- A free wheel behind each track of a powered chair. It catches the chair when it tips back.
- Datum: the wheel's middle plane and its axle, 92 mm above the floor.
- It must stay off the ground on a 10° ramp's foot and touch before the chair has tipped 15°. The chair tips round the track's last roller: axis 188 mm ahead and 80 mm above the floor, with the belt 80 mm from that axis.
- Two ball bearings, 12 x 32 x 10 mm, have their inner faces 14 mm either side of the middle.
- A dirt disc, 58 mm across, covers each bearing from 25.5 to 27.5 mm off the middle. It stands still with the axle.
- The frame's plates are 72 mm apart.
- Load: up to 1,050 N. Sand and water. 240 a year.

The tipping angle sets the diameter. At 100 mm the wheel hangs 42 mm above the floor. The line that touches belt and wheel rises by asin((80 − 50) / 188) + 3.6° = 12.8°, which lies between the 10° and 15° asked.

I turn it from cast nylon bar in two chuckings. Nylon doesn't rust, and 240 a year don't pay for a mould.

The wheel is 56 mm wide, 8 mm clear of each plate. Its bearing seats are 31.92 mm, a tighter press than in metal, because nylon gives. Each has a 3 mm shoulder inside to set the bearing's place and a small lead-in outside.

Beyond each seat a recess of 59 mm, 3.5 mm deep, takes the dirt disc with 0.5 mm all round, so sand has to find its way through a narrow gap. The rim's edges are rounded by 16 mm. No chain runs here, so the tread is left plain.

The model, in build123d:

```python
"""Anti-tip wheel."""

from build123d import *

TIP_WHEEL_D = 100
WHEEL_W = 56
GROOVE_W, GROOVE_DEEP = 15.5, 15  # for wheels that carry a chain; not cut here
SHIELD_D = 58
SEAT_FACE = 14  # each wheel bearing's inner face from the middle
B6201 = (12, 32, 10, 18.4)
NYLON_FIT = 0.08


def half_section(*points):
    """The half section of a round piece, from (radius, z) corners."""
    with BuildSketch(Plane.XZ) as sketch:
        Polygon(*points, align=None)
    return sketch.sketch


d = TIP_WHEEL_D
edge = 16
groove = False

half, seat, recess = WHEEL_W / 2, (B6201[1] - NYLON_FIT) / 2, SEAT_FACE + B6201[2] + 0.5
side = [(seat - 3, SEAT_FACE), (seat, SEAT_FACE), (seat, recess - 0.5), (seat + 0.5, recess), (SHIELD_D / 2 + 0.5, recess), (SHIELD_D / 2 + 0.5, half), (d / 2, half)]
with BuildPart() as part:
    revolve(half_section(*side, *((r, -z) for r, z in reversed(side))), Axis.Z)
    fillet(part.edges().filter_by(GeomType.CIRCLE).group_by(SortBy.RADIUS)[-1], edge)
    if groove:
        with BuildSketch():
            Circle(d)
            Circle(d / 2 - GROOVE_DEEP, mode=Mode.SUBTRACT)
        extrude(amount=GROOVE_W / 2, both=True, mode=Mode.SUBTRACT)

result = part.part
```
